Four links carry the camera head of a pipe crawler, and each needs a pivot at its upper end. Take the side face of the aluminium head as zero.

The link is 3 mm thick and has a polymer bush of 6 mm bore with a 1 mm flange against the head, so link and bush fill the first 4 mm outward. Inward there is an M4 thread 8 mm deep. The link must swing freely through 68 degrees with little side play and must not come off.

Allow 100 N across the pivot, including knocks. It gets wet with sewage and is hosed down, and crews have only simple tools. We need 1,200 a year.

If the link itself were clamped it could not swing, so the pivot is a shoulder screw: tightening it seats the shoulder on the head, not on the link. The shoulder is 4.3 mm long for a 4 mm stack, which leaves 0.3 mm of play, and 5.96 mm in diameter for the 6 mm bush.

It is turned from 303 stainless, which cuts freely and stands the wet. Below the shoulder a 1.5 mm relief, 3 mm across, lets the shoulder seat fully, and the M4 thread ends 7 mm in. Even without help from the clamped shoulder, 100 N at 4 mm from the first thread bends that neck with about 150 MPa. The head is 10 mm across to keep the link on, and has a 1.5 mm slot for a common flat screwdriver. Nothing in the screw's shape stops the swinging link and knocks from slowly unscrewing it, so its clean, dry thread is set with medium threadlocker, which a screwdriver can still break loose. Whoever takes the screw out cleans both threads and puts on a fresh drop before it goes back.

The model, in CadQuery:

```python
"""Pivot screw. Its M4 thread is set with medium threadlocker."""

import cadquery as cq

LEAD_IN = 0.5
PLAY = 0.04
LINK_T = 3
PIVOT_D = 6
BUSH_FLANGE_T = 1
LAYER = LINK_T + BUSH_FLANGE_T  # a link with its bush
PIVOT_HEAD_D, PIVOT_HEAD_H, PIVOT_THREAD, END_PLAY = 10, 4, 7, 0.3


def pivot_profile(layers, head):
    """A shoulder screw, M4; z = 0 where its shoulder seats. head: the corners from the outer edge of its underside on."""
    top, r, root = layers * LAYER + END_PLAY, (PIVOT_D - PLAY) / 2, 1.5
    return [(0, -PIVOT_THREAD), (root, -PIVOT_THREAD), (2, LEAD_IN - PIVOT_THREAD), (2, -1.5), (root, -1.5), (root, 0), (r, 0), (r, top), *((u, top + z) for u, z in head)]


HEAD_R = PIVOT_HEAD_D / 2
SCREW_HEAD = [(HEAD_R, 0), (HEAD_R, PIVOT_HEAD_H - LEAD_IN), (HEAD_R - LEAD_IN, PIVOT_HEAD_H), (0, PIVOT_HEAD_H)]
PIVOT_PROFILE = pivot_profile(1, SCREW_HEAD)

screw = cq.Workplane("XZ").polyline(PIVOT_PROFILE).close().revolve(360, (0, 0, 0), (0, 1, 0))
slot = cq.Workplane("XY", origin=(0, 0, PIVOT_PROFILE[-1][1])).rect(2 * PIVOT_HEAD_D, 1.5).extrude(-1.5)

result = screw.cut(slot)
```
